A roller chain lies flat in the vehicle, its pins upright, and links four lifting nuts to their motor. On spans of 400 to 670 mm it sags under its own weight, just under 1 kg a metre, and could climb off the sprockets. Give it something to rest on at the middle of each of four spans.

Two hexagon posts stand ready under each place, 90 mm apart along the chain, with M6 threads in their tops. The taut chain's underside runs 10.2 mm above those tops, directly over both posts. In plan the chain is 15 mm wide, and it moves sideways a little when it is slack. It runs at 0.3 m/s, both ways, for under a minute at a time. Nobody will oil this part. Eighty a year.

The load is only the chain's weight, so this is a question of sliding, not strength. Acetal runs against steel without oil, and a flat strip cut from sheet by laser needs no tooling.

Thickness is bounded by the 10.2 mm between posts and chain. At 8 mm the strip leaves 2.2 mm, so a taut chain runs free and a slack one settles on it. The width is 30 mm, twice the chain's, which allows for the sideways shift. The length of 130 mm puts 20 mm of material beyond each screw, and the corners are rounded to 5 mm.

The chain passes right over both screws, so their heads must not stand proud. Two countersunk holes for M6 sink them flush; the countersinks are about 3.4 mm deep, which leaves more than half the thickness under the heads.

Square ends would catch the chain. On the longest spans 270 mm of chain would hang free between sprocket and strip; with only 10 N of pull left in it, the chain dips about 7 mm below the strip's top there, and its links and pin ends could catch on a square edge as they climb it. So both ends of the top have a bevel 3 mm deep and 10 mm long, its upper edge rounded to a radius of 10 mm. At that pull the chain comes on at about 7 degrees and the bevel falls away at 17, which keeps its lower end almost 2 mm clear of the chain. Bevel and rounding stop just short of the countersinks, and like them are milled on the cut strip.

The model, in build123d:

```python
"""Chain guide."""

from build123d import *

GUIDE_L = 130
GUIDE_W = 30
GUIDE_T = 8
GUIDE_PITCH = 90
BEVEL_L = 10  # a slack chain climbs a bevel at either end of the top
BEVEL_H = 3
BEVEL_R = 10  # rounds the bevel's upper edge
CLEAR = {3: 3.4, 4: 4.5, 5: 5.5, 6: 6.6, 8: 9, 10: 11, 12: 13.5, 16: 17.5, 20: 22}  # ISO 273 medium
SUNK_HEAD = 2.24  # ISO 10642, times the thread

with BuildPart() as guide:
    with BuildSketch():
        RectangleRounded(GUIDE_L, GUIDE_W, 5)
    extrude(amount=GUIDE_T)
    with BuildSketch(Plane.XZ.offset(-GUIDE_W)):  # side view, with both bevels
        end, low = GUIDE_L / 2, GUIDE_T - BEVEL_H
        Polygon((-end, 0), (end, 0), (end, low), (end - BEVEL_L, GUIDE_T), (BEVEL_L - end, GUIDE_T), (-end, low), align=None)
    extrude(amount=2 * GUIDE_W, mode=Mode.INTERSECT)
    fillet(guide.edges().filter_by(Axis.Y).group_by(Axis.Z)[-1], BEVEL_R)
    with Locations((0, 0, GUIDE_T)):
        with GridLocations(GUIDE_PITCH, 0, 2, 1):
            CounterSinkHole(CLEAR[6] / 2, SUNK_HEAD * 6 / 2, counter_sink_angle=90)

result = guide.part
```
